This is the fixed half of a quadcopter's folding arm joint. The datum is the arm's axis at the joint face: x outward, y left, z up.

- It sits between two 1 mm decks, with inner faces at z = ±20, which end at x = -21.
- A frame beam ends at x = -79. It is hollow, 38 mm square inside, and should take the shear.
- The arm's sleeve, 35 mm in diameter, bears on x = 0. It turns 90 degrees on an upright 5 mm pin at (5, 24). Its fork is open from z = -6.9 to 8.0, of which a spring takes the top 1.1.
- A latch lever turns 45 degrees on an upright 4 mm pin at (-5, -26), with a fork gap of 14.
- Leads of 4, 4 and 2.5 mm enter through a 19 mm hole in the upper deck at x = -60 and leave along the arm.
- Loads: 116 N upward at x = 415, and 1.4 kN of latch pull.
- Used outdoors; 400 a year.

Thrust wants to tip this block out of the decks. About the middle of its screws that is 116 N x 0.475 m = 55 N m, or 1.4 kN along each deck. There are eight M3 threads above and eight below, two of each eight in the spigot. Seven in use on a side are enough, at about 200 N each.

A 37.7 mm square spigot reaches 13 mm into the beam, so the shear doesn't have to twist the thin decks. The nose is 36 mm round with a 25 mm bore. Where it leaves the block, 51 N m gives about 15 MPa.

The leads drop down a 24 mm shaft and turn into that bore, whose mouth is chamfered by 1 mm because they slide there when the arm folds. They are drawn round the turn too, where sharp edges could cut them, so the shaft and the window's front end run into the bore over a radius of 6 mm or more. I cut these turns with a ball cutter on a thin shank, through the bore, the shaft and the window. No lead runs behind the shaft, and the window's long edges are blunt and lie along the leads. Both ears are 13.8 mm high, to suit their forks, and the flank beside the lever's ear is slanted as a stop for the open lever. The nose's 5.2 mm fillet would run 0.8 mm onto the fold pin's ear and leave its inner edge 0.06 mm proud above and below, which would foul the fork. Beyond x = 0 this ear is therefore milled flat to 13.8 mm over its whole width. A window through the sides saves weight. I mill it from 6061 bar and anodise it.

The part in CadQuery (millimetres):

```python
"""Hinge root."""

from math import radians, tan
import cadquery as cq

LEAD_IN = 0.5
BEAM = 40
BEAM_WALL = 1
LEAD_HOLE_AT = 159
HINGE_AT = 219
ROOT_BACK, ROOT_FRONT, ROOT_W, NOSE_D = -78, -28, 42, 36
ROOT_SCREWS = [(x, y) for x in (-73, -49, -34) for y in (-16, 16)]
ROOT_THREAD, ROOT_DRILLED = 6.5, 8
ROOT_SHAFT = 24
SPIGOT_END, SPIGOT_PLAY, SPIGOT_R = -92, 0.3, 2  # it takes the shear of uneven thrust straight into the beam
SPIGOT_W = BEAM - 2 * BEAM_WALL - SPIGOT_PLAY
SPIGOT_SCREWS = [(-86, -11), (-86, 11)]
ROOT_WINDOW, ROOT_WINDOW_X = (34, 21), -53
PASSAGE, PASSAGE_CHAMFER = 25, 1
TURN_R, TURN_INSET = 6, 0.5  # round edges for the leads; the inset keeps the ends of these cuts clear of the walls
WEB_H = 13.8
BIG_R = 5.2
EAR_R = 5
FOLD_PIN, FOLD_PIN_D = (5, 24), 5
LEVER_PIN = (-5, -26)
PIN_D = 4
PIN_PLAY = 0.05
LEVER_RANGE = 45


def outline(corners):
    """A closed outline through corners (x, y), or (x, y, radius) where they are rounded."""
    sketch = cq.Sketch().polygon([corner[:2] for corner in corners + corners[:1]])
    for x, y, *radius in corners:
        if radius:
            sketch = sketch.reset().vertices(cq.selectors.NearestToPointSelector((x, y, 0))).fillet(radius[0])
    return sketch.reset()


def across(x):
    """The workplane (y, z) at x; it looks along +x."""
    return cq.Workplane("YZ", origin=(x, 0, 0))


def webbed_cylinder(x, length, diameter, left, right):
    """A round fitting from x on, with a web that stands out to each side."""
    web = across(x).center((right - left) / 2, 0).rect(left + right, WEB_H).extrude(length)
    return (
        across(x).circle(diameter / 2).extrude(length)
        .union(web)
        .edges("|X").filter(lambda e: abs(e.Center().y) < diameter / 2)
        .fillet(BIG_R)
    )


def root_plan():
    half, nose = ROOT_W / 2, NOSE_D / 2
    lever_ear = LEVER_PIN[1] - EAR_R
    flank = LEVER_PIN[0] - EAR_R * tan(radians(LEVER_RANGE / 2))  # the open lever lies against this flank
    inner, outer, tip = FOLD_PIN[1] - EAR_R, FOLD_PIN[1] + EAR_R, FOLD_PIN[0] + EAR_R
    return outline([(SPIGOT_END, -half), (ROOT_FRONT, -half), (ROOT_FRONT + 3, -nose, BIG_R), (flank + lever_ear + nose, -nose, BIG_R),
                    (flank, lever_ear, EAR_R - 0.1), (0, lever_ear, EAR_R), (0, inner), (tip, inner, EAR_R - 0.01), (tip, outer, EAR_R - 0.01),
                    (-2, outer), (-2 - outer + nose, nose, BIG_R), (ROOT_FRONT + 3, nose, BIG_R), (ROOT_FRONT, half), (SPIGOT_END, half)])


root = (
    cq.Workplane(origin=(ROOT_BACK, 0, 0))
    .box(ROOT_FRONT - ROOT_BACK, ROOT_W, BEAM, centered=(False, True, True))
    .union(webbed_cylinder(ROOT_FRONT, 2 * EAR_R - ROOT_FRONT + 1, NOSE_D, 33, 31))
    .intersect(cq.Workplane().placeSketch(root_plan()).extrude(BEAM, both=True))
)

# beyond the joint's face the fold pin's ear is flat, without the nose's fillet
flat = cq.Workplane(origin=(0, NOSE_D / 2, WEB_H / 2)).box(3 * EAR_R, BEAM - NOSE_D / 2, BEAM - WEB_H / 2, centered=False)
root = root.cut(flat).cut(flat.mirror("XY"))

spigot = (
    across(SPIGOT_END).rect(SPIGOT_W, SPIGOT_W).extrude(ROOT_BACK - SPIGOT_END)
    .edges("|X").fillet(SPIGOT_R)
    .faces("<X").edges().chamfer(LEAD_IN)
)
root = root.union(spigot)

root = (
    root.copyWorkplane(across(0))
    .pushPoints([(0, 0)])
    .cskHole(PASSAGE, PASSAGE + 2 * PASSAGE_CHAMFER, 90)
)

window = (
    cq.Workplane("XZ").center(ROOT_WINDOW_X, 0)
    .rect(*ROOT_WINDOW).extrude(ROOT_W, both=True)
    .edges("|Y").fillet(BIG_R)
)
root = root.cut(window)

for point, size in (((LEAD_HOLE_AT - HINGE_AT, 0), ROOT_SHAFT), (FOLD_PIN, FOLD_PIN_D + PIN_PLAY), (LEVER_PIN, PIN_D + PIN_PLAY)):
    root = root.copyWorkplane(cq.Workplane(origin=(0, 0, BEAM / 2))).pushPoints([point]).hole(size)

# Shaft and window turn into the bore over round edges, which spare the leads
for front, width, angle in ((LEAD_HOLE_AT - HINGE_AT + ROOT_SHAFT / 2, ROOT_SHAFT, 0), (ROOT_WINDOW_X + ROOT_WINDOW[0] / 2, ROOT_WINDOW[1], 90)):
    tube = width / 2 - TURN_INSET
    end, height = front + TURN_R - TURN_INSET, PASSAGE / 2 + TURN_R - TURN_INSET
    turn = (
        across(end).moveTo(0, height - TURN_R - tube).circle(tube)
        .revolve(90, (0, height, 0), (1, height, 0))
    )
    for a in (angle, angle + 180):
        root = root.cut(turn.rotate((0, 0, 0), (1, 0, 0), a))

for side in (1, -1):
    face = cq.Workplane(cq.Plane(origin=(0, 0, side * BEAM / 2), xDir=(1, 0, 0), normal=(0, 0, side)))
    root = (
        root.copyWorkplane(face)
        .pushPoints(ROOT_SCREWS + SPIGOT_SCREWS)
        .cboreHole(2.5, 3, ROOT_THREAD, ROOT_DRILLED)
    )

result = root
```
